We hang a control drawer under the cart's deck from four posts, one at each corner. This note covers one post; we need 400 a year.

Heights are from the deck's underside, distances from the plane of the drawer's slide rails.
- A deck rib runs alongside, its face 50 outboard of that plane. It reaches 200 down and has a weld along its top.
- A slide rail, 5 thick and 60 high, lies in the plane with its centre 414 down. It ends 50 short of the hanger's outer corner.
- A base plate closes the hanger, its top face 460 down.

Load: with the drawer pulled out and somebody leaning on it, 0.6 kN down on a front post. The drawer slides past 17 mm inboard of the plane, so nothing may project that way.

The post must touch two things at right angles: a rib 50 to the side and a rail 50 along. An equal angle does both with its own two legs. A 50 x 50 x 5 angle in S235 reaches the rib with one edge and the rail's end with the other, and its leg lies flush with the 5 mm rail.

It is sawn to 445. The lower end stands on the base plate, and the upper end stops 15 below the deck to clear the rib's weld. That leaves 185 of overlap with the rib for welding.

Strength is no issue: 600 N on some 475 mm² is little over 1 MPa, and the offset between rail and rib brings it to about 10. The section is chosen for its reach and for the long weld, and it needs no holes or notches.

The part in build123d (millimetres):

```python
"""Hanger post. z = 0 is its foot, on the base plate 460 below the deck's underside, and z points up.
The hanger's outer corner is at x = y = 0; one leg runs to the rib, the other to the rail. DECK_Z and HANGER_Z are heights above the floor."""

from build123d import *

DECK_T = 15
DECK_Z = 725
UNDER = DECK_Z - DECK_T
SNIPE = 15  # the post ends this far below the deck, clear of the fillet weld, of 10 at most, along the rib's top
HANGER_W = 50
HANGER_T = 5
HANGER_Z = 250


def outline(points, plane=Plane.XY):
    """A sketch through these corners; a third number rounds that corner."""
    corners = [p[:2] for p in points]
    if sum(a[0] * b[1] - a[1] * b[0] for a, b in zip(corners, corners[1:] + corners[:1])) < 0:
        corners.reverse()
    with BuildSketch(plane) as sketch:
        Polygon(*corners, align=None)
        for x, y, radius in [p for p in points if len(p) == 3]:
            fillet(sketch.vertices().sort_by_distance((x, y, 0))[0], radius)
    return sketch.sketch


HANGER_L = UNDER - SNIPE - HANGER_Z

with BuildPart() as part:
    extrude(outline([(0, 0), (HANGER_W, 0), (HANGER_W, HANGER_T), (HANGER_T, HANGER_T), (HANGER_T, HANGER_W), (0, HANGER_W)]), HANGER_L)

result = part.part
```
